Each motor pod of a drone is open below and holds a speed controller that must be cooled. This part closes the pod.
- Datum: rotor axis on the pod's flat underside, arm towards -x.
- The pod is 60 mm in diameter. Its opening is 56 mm in diameter, with a neck 20 mm wide running to x = -35 mm.
- The arm's tube socket starts at x = -36 mm and hangs 3 mm lower than the underside.
- M2.5 threads sit on a 26.5 mm radius at 0°, 135° and 225°.
- The controller, 42 x 24 mm and 22 g, is stuck on with a heat pad, centred at x = 1 mm. It gives off its heat through that face.
- Air enters by holes in the pod's side. It must leave here, and so must rainwater.
- The rotor's wash blows past.
- 900 a year.

The cover is also the controller's heat sink, so it is metal: 1 mm 5052 sheet, anodised against the weather. It spreads the heat and gives it to the rotor's wash. Everything lies in one plane, so it is laser-cut with no bends and no tool.

The outline repeats the pod's 60 mm circle. A neck 24 mm wide laps the opening by 2 mm on each side and stops 0.2 mm short of the tube socket.

Three 2.7 mm holes take the screws. With those out, cover and controller come down together.

Two slots of 20 x 3 mm lie 19 mm either side of the middle. That is beyond the controller's edges at 12 mm and inside the pod's opening, so they stay free to let out air and water.

The model, in CadQuery:

```python
"""Pod cover. Its outer face lies on z = 0, and the pod's underside on z = 1."""

import math
import cadquery as cq

POD_D = 60
BARREL_END = -36
COVER_T, COVER_SCREW_R, COVER_SCREW_ANGLES = 1, 26.5, (0, 135, 225)


def polar(radius, angle):
    return radius * math.cos(math.radians(angle)), radius * math.sin(math.radians(angle))


COVER_HOLES = [polar(COVER_SCREW_R, a) for a in COVER_SCREW_ANGLES]

neck = (
    cq.Workplane("XY", origin=(BARREL_END + 0.2, 0, 0))
    .box(-(BARREL_END + 0.2), 24, COVER_T, centered=(False, True, False))
    .edges("|Z")
    .fillet(2)
)

result = (
    cq.Workplane("XY")
    .circle(POD_D / 2)
    .extrude(COVER_T)
    .union(neck)
    .pushPoints(COVER_HOLES)
    .circle(2.7 / 2)
    .cutBlind(COVER_T)
    .rarray(1, 38, 1, 2)  # air out, and drains
    .slot2D(20, 3)
    .cutBlind(COVER_T)
)
```
